This union nut holds the glass dome of an oil level gauge on its body, outdoors, with oil at up to 100 °C and 30 kPa under the glass, and it must never load the glass metal to metal. From the body's shoulder, where the nut stops, an M45 x 1.5 thread runs from 2.5 to 10 mm up; on it lie a rubber seal, 4 mm thick, to be squeezed to 3.3 mm, the dome's flange, 42 mm across and 4 mm thick, and a pad of 43 x 38 x 1 mm. The dome is 36 mm across above its flange, and a marker inside it has to stay visible down to 30 mm above the shoulder; 500 are needed a year.

Glass can't be trusted to a fitter's feel for torque, so the nut bottoms on the body's shoulder and its own depth sets the squeeze. The lip's underside is 10 + 3.3 + 4 + 1 = 18.3 above the foot. Foot, thread and lip are turned in one chucking, because an error between them goes straight into the seal.

The bore round the flange is 43.5, which leaves 0.75 mm all round the glass. The lip's opening of 38 clears the dome by 1 mm, and only the soft pad touches the flange from above. The lip is 4.7 thick, which brings the nut to 23 high, 7 below the lowest mark that must be seen.

Outside it is 53 across, with two flats at 50 for a spanner, and tapers to 44 at the top. Brass bar turns easily at 500 a year and doesn't rust, so the fine thread still opens when a glass has to be changed.

The part in OpenSCAD (millimetres):

```openscad
// Gauge nut. Its foot, and so the body's shoulder, lies at z = 26, not at 0.

$fn = 192;

CAP_PITCH = 1.5;
INNER_UNDERCUT = 0.5;
GAUGE_D = 53;
GAUGE_CONE_Z = 38;
GAUGE_TOP = 49;
GAUGE_TOP_D = 44;
// the foot of the union nut, which lands on the body's shoulder
WAIST_D = 50;
WAIST_Z = 26;
WAIST_TOP = 30;
WAIST_BEVEL = 1;
DOME_SEAL_Z = 36;
DOME_SEAL_GAP = 3.3;
DOME_PAD_BORE = 38;
DOME_PAD_THICKNESS = 1;
DOME_Z = DOME_SEAL_Z + DOME_SEAL_GAP;
DOME_FLANGE_TOP = DOME_Z + 4;
UNION_THREAD_D = 45;
UNION_BORE = UNION_THREAD_D - CAP_PITCH;
UNION_BORE_Z = 39;
UNION_LIP_Z = DOME_FLANGE_TOP + DOME_PAD_THICKNESS;

GAUGE_NUT = [
    [WAIST_D / 2, WAIST_Z],
    [WAIST_D / 2, WAIST_TOP],
    [GAUGE_D / 2, WAIST_TOP + WAIST_BEVEL],
    [GAUGE_D / 2, GAUGE_CONE_Z],
    [GAUGE_TOP_D / 2, GAUGE_TOP],
    [DOME_PAD_BORE / 2, GAUGE_TOP],
    [DOME_PAD_BORE / 2, UNION_LIP_Z],
    [UNION_BORE / 2, UNION_LIP_Z],
    [UNION_BORE / 2, UNION_BORE_Z],
    // A thread in a bore, and the undercut between it and the floor.
    [UNION_THREAD_D / 2 + INNER_UNDERCUT, UNION_BORE_Z],
    [UNION_THREAD_D / 2 + INNER_UNDERCUT, DOME_SEAL_Z],
    [UNION_THREAD_D / 2, DOME_SEAL_Z],
    [UNION_THREAD_D / 2, WAIST_Z],
];

// What two flats take off a round piece.
module spanner_flats(across, start, end) {
    for (side = [-1, 1])
        translate([side * across, 0, (start + end) / 2])
            cube([across, 2 * across, end - start], center = true);
}

difference() {
    rotate_extrude() polygon(GAUGE_NUT);
    spanner_flats(WAIST_D, WAIST_TOP, GAUGE_TOP);
}
```
